This part closes the underside of a toy quadcopter's body and carries its clip-on battery. 100,000 a year. Datum: body centre at the canopy's rim; x right, y forward, z up, mm.

- Canopy rim: 22 wide, y −22 to 23.5, with a half snout 5.3 across that reaches y 25. Bosses with 0.95 pilot holes at (±8.6, ±11.5).
- Canopy slots to close from below: 2.4 wide at y −16.9 (right) and −17.7 (left); 3.4 wide at y 0 (left). Rear motor leads cross the first two at z 3.7; the switch knob's underside is at z 2.6 in the third.
- Battery: top at z −3.2. Dowels 1.8 across at (±8.2, −15.4). Forward hooks 3 wide at x ±5.5, front face y 19.45, noses 1.0 further forward. Latch 4.4 wide at y −20.2, with a 0.65 barb aft. Undersides: hook noses z −2.35, barb z −2.2. Socket 6.6 x 2.6 at y −16.
- Front hinge screws at (±14, 20.9): heads 2.5 across, z −2.55 to −4.85, each pushing 6 N sideways.
- Arm knuckles round them: 4.4 across to z −1.85, 3.95 to −3.1; they dip 0.45.
- Motor leads enter at y 18 to 18.6, z −1.1. Tail lamp: x 6.4, z −0.9. Nose lamp: 3 across, along x 0, z 0.

The shell is a shallow PP tray with a 0.8 mm floor and walls, since PP is tough and fills that thickness.

Four 1.2 x 5 self-tapping screws go up through posts. Their heads sink into 2.6 mm counterbores, clear of the battery, and their last 3 mm enter the canopy.

Outside the front flanks, two shelves are bored 2.61 mm for the hinge screws' heads. They take the 6 N that the canopy would otherwise hold alone. A well in each leaves 0.55 mm under the knuckle for its 0.45 mm dip. The wall stands upright over each shelf, so a core coming down outside it forms the top without a slide.

The floor does the latching: its edges reach 0.55 mm in under the barb and 0.9 mm under the hooks. The dowel holes are 1.95 mm, with a lead-in.

Tongues on the rim fill the canopy's slots: to z 1.6 at the rear, well below the leads, and to z 2.3 at the switch, just below its knob. Notches let in the front leads and show the tail lamp; a half bore takes the nose lamp. Five slots in the floor save about 0.2 g.

CAD program (build123d, mm):

```python
"""Lower shell. Here z is 0 at 13.2 below the canopy's rim; x and y are as in the brief."""

import math
from functools import cache
from build123d import *

WALL = 0.8
DRAFT = 1.0
LEAD_IN = 0.3
FINE_DRAFT = 0.6  # the upper screw posts
CLEAR_D = 1.4
COUNTERBORE_D = 2.6
COUNTERBORE_H = 1.2
ROTOR_PITCH, REAR_ROTOR_Y = 55, -29.5
ROTOR_X, FRONT_ROTOR_Y = ROTOR_PITCH / 2, REAR_ROTOR_Y + ROTOR_PITCH  # a square
HINGE_X, HINGE_Y, HINGE_Z, REAR_FOLD = 15.5, -17.3, 19.5, 90  # the rear arms fold down behind the tail
SKEW = 5.5  # both rear pins are turned the same way in plan, so that the folded legs lie side by side
PIVOT_X, PIVOT_Y, PIVOT_Z, FRONT_FOLD = 14, 20.9, 14.7, 100  # the front arms swing back against the flanks on upright pins
FRONT_DROP = 5.6
CORNERS = {"rear right": (1, -1, -1, 24), "rear left": (-1, -1, 1, -33), "front left": (-1, 1, -1, 18), "front right": (1, 1, 1, -14)}
BODY_W, TAIL_Y, TAIL_R = 22, -22, 0.8
NOSE_Y, NOSE_CORNER_Y, NOSE_W = 23.5, 22, 7
BELLY_Z = 10.0
RIM_Z = 13.2
FLOOR_Z = BELLY_Z + WALL
BELLY_DRAFT = 4
WINDOW_X, WINDOW_W, WINDOW_H = 6.4, 1.5, 1.8  # the tail lamp stands in it
SNOUT_D, SNOUT_Y, SADDLE_Y = 5.3, 25, 19.3
CASE_SCREWS = [(x, y) for y in (-11.5, 11.5) for x in (-8.6, 8.6)]
VENTS, VENT_W, VENT_PITCH, VENT_Y = (12, 17, 17, 17, 12), 4, 5.6, -9.7  # their lengths, from the tail
PIN_HEAD_D = 2.5
HEAD_BORE = PIN_HEAD_D + 0.05
CAM_LIFT = 0.45
END_PLAY = CAM_LIFT + 0.1  # behind the knuckle
LUG_H = 0.9
WIRE_SLOT_W = 2.4
SHELF_R, SHELF_BOSS_Z, TRUNNION_D = 2.85, 8.5, 3.95
FRONT_SLOT_Y, FRONT_SLOT_Z = (17.2, 19.8), 11.5
ARM_W, ARM_UNDER, ARM_SEAM = 4.6, 3.8, 1.3  # underside and seam, below the rear pins
ELBOW_AT = 6.4  # from the pin to the crank in a rear arm
PIVOT_OFFSET = 1.0  # a front pin stands ahead of its arm's middle, and the leads pass behind it
KNEE_AT = 5.9
PACK_Y = (-20, 19.6)
LATCH_Y = (-20.2, -18.9)
HOOK_X, HOOK_W, HOOK_REACH = 5.5, 3, 1.0
DOWELS = [(-8.2, -15.4), (8.2, -15.4)]
DOWEL_HOLE_D = 1.95
OUTLET = (6.6, 2.6, 5)
OUTLET_Y = -16.0
BOARD_Z, BOARD_T = 14.8, 0.8
EMITTER_D = 3.0
KNOB = (2.0, 1.3, 1.0)
SWITCH_TRAVEL = 1.5
BOARD_TOP = BOARD_Z + BOARD_T
LOW = (Align.CENTER, Align.CENTER, Align.MIN)


def both_sides(half):
    """An outline from its right half, anticlockwise."""
    return [*half, *[(-x, y) for x, y in reversed(half)]]


def oblong(x0, x1, y0, y1):
    return [(x0, y0), (x1, y0), (x1, y1), (x0, y1)]


def inset(points, by):
    """An anticlockwise outline moved inward, with mitred corners."""
    moved = []
    for a, b, c in zip(points[-1:] + points[:-1], points, points[1:] + points[:1]):
        m, n = [Vector(p[1] - q[1], q[0] - p[0]).normalized() for p, q in ((a, b), (b, c))]
        v = Vector(b) + (m + n) * (by / (1 + m.dot(n)))
        moved.append((v.X, v.Y))
    return moved


def prism(points, z0, z1, draft=DRAFT):
    """The outline at z0, drawn to z1 and narrowing by the draft."""
    with BuildPart() as p:
        for z, outline in ((z0, points), (z1, inset(points, abs(z1 - z0) * math.tan(math.radians(draft))))):
            with BuildSketch(Plane.XY.offset(z)):
                Polygon(*outline, align=None)
        loft(ruled=True)
    return p.part


def post(at, d, z0, z1, draft=FINE_DRAFT):
    """A round boss or core pin of diameter d at z0, narrowing toward z1."""
    with BuildPart() as p:
        with BuildSketch(Plane.XZ):
            Polygon((0, z0), (d / 2, z0), (d / 2 - abs(z1 - z0) * math.tan(math.radians(draft)), z1), (0, z1), align=None)
        revolve(axis=Axis.Z)
    return p.part.moved(Pos(*at))


def rod(x, z, d, y0, y1):
    """A cylinder that lies fore and aft."""
    with BuildPart() as p:
        with BuildSketch(Plane.XZ.offset(-min(y0, y1))):
            with Locations((x, z)):
                Circle(d / 2)
        extrude(amount=-abs(y1 - y0))
    return p.part


def turned(points):
    """A solid of revolution about z, from its (radius, height) outline."""
    with BuildPart() as p:
        with BuildSketch(Plane.XZ):
            Polygon(*points, align=None)
        revolve(axis=Axis.Z)
    return p.part


def pair(shape):
    return [shape, shape.mirror(Plane.YZ)]


class Layout:
    """One arm in its own frame: the pod's axis is the origin, and x runs outward along the inner limb. It is drawn right-handed."""

    def __init__(self, corner):
        side, end, spin = CORNERS[corner][:3]
        self.front, self.hand, self.marked = end > 0, -side * end, spin > 0
        if self.front:
            to_pin = Vector(PIVOT_X - ROTOR_X, FRONT_ROTOR_Y - PIVOT_Y)
            self.turn = -math.degrees(math.atan(to_pin.Y / -to_pin.X) + math.asin(PIVOT_OFFSET / to_pin.length))
        else:
            to_pin = Vector(HINGE_X - ROTOR_X, HINGE_Y - REAR_ROTOR_Y)
            self.turn = -side * SKEW
        self.pin = tuple(to_pin.rotate(Axis.Z, -self.turn))[:2]
        self.elbow = (self.pin[0] + ELBOW_AT, 0 if self.front else self.pin[1])
        self.crank = math.degrees(math.atan2(-self.elbow[0], self.elbow[1]))  # of the outer limb, from y
        self.knee = self.on_limb(KNEE_AT)
        self.level = HINGE_Z - FRONT_DROP * self.front
        self.seam, self.under = self.level - ARM_SEAM, self.level - ARM_UNDER
        self.fold = FRONT_FOLD if self.front else REAR_FOLD
        self.pod = Pos(side * ROTOR_X, FRONT_ROTOR_Y if self.front else REAR_ROTOR_Y)
        self.place = self.pod * Rot(0, 0, 180 * self.front + self.hand * self.turn)
        self.cam = Pos(*self.pin) * (FRONT_CAM if self.front else REAR_CAM)

    def on_limb(self, along, across=0.0):
        return tuple(Vector(across, along).rotate(Axis.Z, self.crank))[:2]

    def point(self, x, y, z):
        """A point of the arm, on the aircraft."""
        return (self.place * Pos(self.hand * x, y, z)).position

    def on_pin(self, along):
        """A point of the hinge's axis on the aircraft, from the knuckle's grooved face."""
        return self.point(*(self.cam * Pos(0, 0, along)).position)

    def at_root(self, shape):
        """A feature drawn about the pin, on the aircraft."""
        shape = shape.moved(Pos(*self.pin))
        return (shape if self.hand > 0 else shape.mirror(Plane.YZ)).moved(self.place)


REAR_CAM, FRONT_CAM = Plane((0, ARM_W / 2, HINGE_Z), x_dir=(0, 0, 1), z_dir=(0, 1, 0)).location, Pos(0, 0, PIVOT_Z)
ARMS = {corner: Layout(corner) for corner in CORNERS}
REAR_ARMS, FRONT_ARMS = [[a for a in ARMS.values() if a.front == front] for front in (False, True)]


def at_roots(arms, shape):
    return [a.at_root(shape) for a in arms]


FLANK = BODY_W / 2
BODY_PLAN = both_sides([(FLANK, TAIL_Y), (FLANK, NOSE_CORNER_Y - 0.6), (FLANK - 1, NOSE_CORNER_Y), (NOSE_W / 2, NOSE_Y)])
ROOT_Z = HINGE_Z - ARM_UNDER
SWITCH_NOTCH = KNOB[1] + SWITCH_TRAVEL + 0.6


def hull(z, draft):
    """The body from its rim up or down to z, with the tail's corners rounded."""
    with BuildPart() as p:
        for level in (RIM_Z, z):
            with BuildSketch(Plane.XY.offset(level)) as s:
                Polygon(*inset(BODY_PLAN, abs(level - RIM_Z) * math.tan(math.radians(draft))), align=None)
                fillet(s.vertices().group_by(Axis.Y)[0], TAIL_R)
        loft(ruled=True)
    return p.part


def wire_slot_plan(arm, x0, x1, play=0.0):
    """Where a rear arm's leads cross the flank, between two distances from the middle."""
    at = arm.point(arm.pin[0] - HINGE_X + FLANK, arm.pin[1], 0)
    return oblong(*sorted(math.copysign(x, at.X) for x in (x0, x1)), at.Y - WIRE_SLOT_W / 2 + play, at.Y + WIRE_SLOT_W / 2 - play)


def emitter_bore():
    return rod(0, RIM_Z, EMITTER_D + 0.2, SADDLE_Y - 1, SNOUT_Y + 1)


LEDGE_Y = LATCH_Y[0] - 0.1
HOOK_Y = PACK_Y[1] - 0.15
WELL_Z = PIVOT_Z - ARM_W - END_PLAY
SHELF_PLAN = [(FLANK - 0.6, PIVOT_Y - SHELF_R - 0.2), (PIVOT_X, PIVOT_Y - SHELF_R + 0.1), (PIVOT_X, PIVOT_Y + SHELF_R - 0.1), (FLANK - 0.6, NOSE_CORNER_Y - 0.9)]


def shell_notches():
    """The window for the tail lamp, and a way for each front arm's leads."""
    window = prism(oblong(WINDOW_X - WINDOW_W / 2, WINDOW_X + WINDOW_W / 2, TAIL_Y - 1, TAIL_Y + 2), RIM_Z + 0.1, RIM_Z - WINDOW_H)
    return [window, *pair(prism(oblong(FLANK - 1.5, FLANK + 1, *FRONT_SLOT_Y), RIM_Z + 0.1, FRONT_SLOT_Z))]


def shelves(z0, z1):
    """They carry the heads of the front hinge screws"""
    with BuildPart() as p:
        add(pair(prism(SHELF_PLAN, z0, z1, 0)) + pair(post((PIVOT_X, PIVOT_Y), 2 * SHELF_R, z0, z1, 0)))
    return p.part


@cache
def make_lower_shell():
    with BuildPart() as p:
        add(hull(BELLY_Z, BELLY_DRAFT))
        add(rod(0, RIM_Z, SNOUT_D, NOSE_Y - 0.6, SNOUT_Y).split(Plane.XY.offset(RIM_Z), keep=Keep.BOTTOM))
        add(shelves(BELLY_Z, FLOOR_Z))
        add(at_roots(FRONT_ARMS, turned([(0, BELLY_Z), (SHELF_R, BELLY_Z), (SHELF_R, WELL_Z - 0.25), (HEAD_BORE / 2 + WALL, SHELF_BOSS_Z), (0, SHELF_BOSS_Z)])))
        with BuildPart():  # the wall stands upright over each shelf
            add(prism(BODY_PLAN, FLOOR_Z, RIM_Z, 0))
            add(shelves(FLOOR_Z, RIM_Z), mode=Mode.INTERSECT)
        add(prism(inset(BODY_PLAN, WALL), RIM_Z, FLOOR_Z, BELLY_DRAFT), mode=Mode.SUBTRACT)
        # Screw posts, the emitter's saddle, and tongues that locate the canopy and close its slots
        add([post(at, COUNTERBORE_D + 1.6, BELLY_Z + 0.3, BELLY_Z + COUNTERBORE_H + WALL, 2) for at in CASE_SCREWS])
        add([post(at, CLEAR_D + 2 * WALL + 0.1, FLOOR_Z, RIM_Z) for at in CASE_SCREWS])
        add(prism(oblong(-SNOUT_D / 2, SNOUT_D / 2, SADDLE_Y, SADDLE_Y + WALL), BELLY_Z + 0.3, RIM_Z))
        add([prism(wire_slot_plan(a, FLANK - WALL - 0.1, FLANK, 0.15), RIM_Z, ROOT_Z - LUG_H) for a in REAR_ARMS])
        add(prism(oblong(-FLANK, -FLANK + WALL + 0.1, -SWITCH_NOTCH / 2 + 0.1, SWITCH_NOTCH / 2 - 0.1), RIM_Z, BOARD_TOP - 0.1))
        add([*shell_notches(), emitter_bore()], mode=Mode.SUBTRACT)
        r, well = HEAD_BORE / 2 + 0.03, TRUNNION_D / 2 + 0.12
        add(at_roots(FRONT_ARMS, turned([(0, 0), (r, 0), (r, WELL_Z - LEAD_IN), (r + LEAD_IN, WELL_Z), (well, WELL_Z), (well, FLOOR_Z), (0, FLOOR_Z)])), mode=Mode.SUBTRACT)
        # Openings for the pack's dowels, latch and socket, each with a lead-in, for its hooks, and slots that save weight
        r = DOWEL_HOLE_D / 2
        add([turned([(0, BELLY_Z), (r + LEAD_IN, BELLY_Z), (r, BELLY_Z + LEAD_IN), (r, FLOOR_Z), (0, FLOOR_Z)]).moved(Pos(*at)) for at in DOWELS], mode=Mode.SUBTRACT)
        opening = oblong(-OUTLET[0] / 2 - 0.3, OUTLET[0] / 2 + 0.3, LEDGE_Y, OUTLET_Y + OUTLET[1] / 2 + 0.3)
        add(prism(inset(opening, -WALL / 2), BELLY_Z, BELLY_Z + WALL / 2, 45), mode=Mode.SUBTRACT)
        with BuildSketch(Plane.XY.offset(BELLY_Z)):
            Polygon(*opening, align=None)
            with Locations((HOOK_X, HOOK_Y + 0.1), (-HOOK_X, HOOK_Y + 0.1)):
                Rectangle(HOOK_W + 0.3, WALL + HOOK_REACH + 0.6, align=(Align.CENTER, Align.MAX))
            for k, length in enumerate(VENTS):
                with Locations((0, VENT_Y + k * VENT_PITCH)):
                    SlotOverall(length, VENT_W)
        extrude(amount=WALL, mode=Mode.SUBTRACT)
        with Locations(*[(*at, BELLY_Z) for at in CASE_SCREWS]):
            Cylinder(COUNTERBORE_D / 2, COUNTERBORE_H, align=LOW, mode=Mode.SUBTRACT)
            Cylinder(CLEAR_D / 2, RIM_Z - BELLY_Z, align=LOW, mode=Mode.SUBTRACT)
    return p.part


result = make_lower_shell()
```
